The nose of the knife frame needs a top plate that also carries a bumper. Sixty a year.

Take the middle of its lower front edge as datum; the plate rises 15.8° to the rear. An upright nose plate, 12.7 thick, stands under the front edge. Its top is cut level, so it touches the plate only at the front and lies 3.6 below it at its rear face. The side cheeks' inner faces are 323 from the middle at the front and 347 at 117 behind it, measured along the slope. The top corner of the next cross plate lies 115 behind the front edge.

The bumper is held by two M10 screws, 36 either side of the middle and 24 behind the edge, with nuts below. If the head swings past its end of travel, the bumper takes up to 11.5 kN, square to the plate and centred 20 behind the edge. At full tilt two rubber buffers, 76 across, press on the plate too, 284 either side of the middle and 98 behind the edge, with 6.3 kN each at the very most. The nose is knocked against stumps and stands in mud and snow.

This plate closes a tapered gap and passes a blow on, so a flat cut piece welded in place does it. S355, 7.9 thick, welds to the nose plate and both cheeks.

Its half width grows from 322.4 at the front to 346.6 at the back. That follows the cheeks with 0.6 to 0.7 of gap on each side at the underside. The cheeks are upright and the plate's square edges lean forward, so only 0.1 to 0.3 is left at the top. A plate that is cut true drops in; a tight one has its upper side edges ground before it is welded. At 117 long, it just reaches over the corner of the cross plate behind.

The blow is centred 20 behind the edge, and the nose plate stands under the first 13. The wedge between the two is too narrow to fill, so a weld closes its mouth along the nose plate's rear face, kept flush where the nuts come. So most of the 11.5 kN goes down into that plate, and little bends the top.

The buffers bend it more, as they press 59 from the cheeks. Held by the cheek alone, 6.3 kN × 59 = 372 Nm gives 302 MPa if it spreads evenly over the plate's length of 117. It doesn't: they press near the rear edge, and that corner could pass the 355 of S355. So the cross plate has to hold the rear edge up. As cut, the two lie 0.4 apart there, so the plate is clamped down on the cross plate while it is welded to the cheeks. From the nose plate's rear face it then spans 102, and 6.3 kN × 85 × 17 / 102 = 89 Nm over a buffer's width of 76 gives 112 MPa.

The two holes of 11 sit 24 behind the edge, which leaves the M10 nuts free behind the nose plate. Two rounded openings of 176 × 66 take out 1.4 kg. They start 77 from the middle, well away from the bumper's screws, and end at 253, where their rounded corners come right up to the buffers' faces.

CAD program (FreeCAD, mm):

```python
"""Nose top."""

import math
import FreeCAD as App
import Part
from FreeCAD import Vector

T8 = 7.94
NOSE_Y = -870
NOSE_TOP = [(NOSE_Y, -187), (-757, -155)]
BLOCK_BOLTS = [(-36, 24), (36, 24)]


def both(*half):
    """A symmetric outline from its right half."""
    return [*half, *((-p[0], *p[1:]) for p in half[::-1] if p[0])]


def outline(*points):
    corners = [Vector(x, y, 0) for x, y in points]
    return Part.Face(Part.makePolygon(corners + corners[:1]))


def holes(d, *centres):
    return [Part.makeCylinder(d / 2, T8 + 2, Vector(x, y, -1)) for x, y in centres]


def make_nose_top():
    p = outline(*both((322.4, 0), (346.6, math.dist(*NOSE_TOP)))).extrude(Vector(0, 0, T8))
    cuts = holes(11, *BLOCK_BOLTS)
    for s in (1, -1):
        window = Part.makeBox(176, 66, T8 + 2, Vector(s * 165 - 176 / 2, 66 - 66 / 2, -1))
        upright = [e for e in window.Edges if e.BoundBox.ZLength > T8]
        cuts.append(window.makeFillet(28, upright))
    return p.cut(cuts)


result = make_nose_top()
Part.show(result)
```
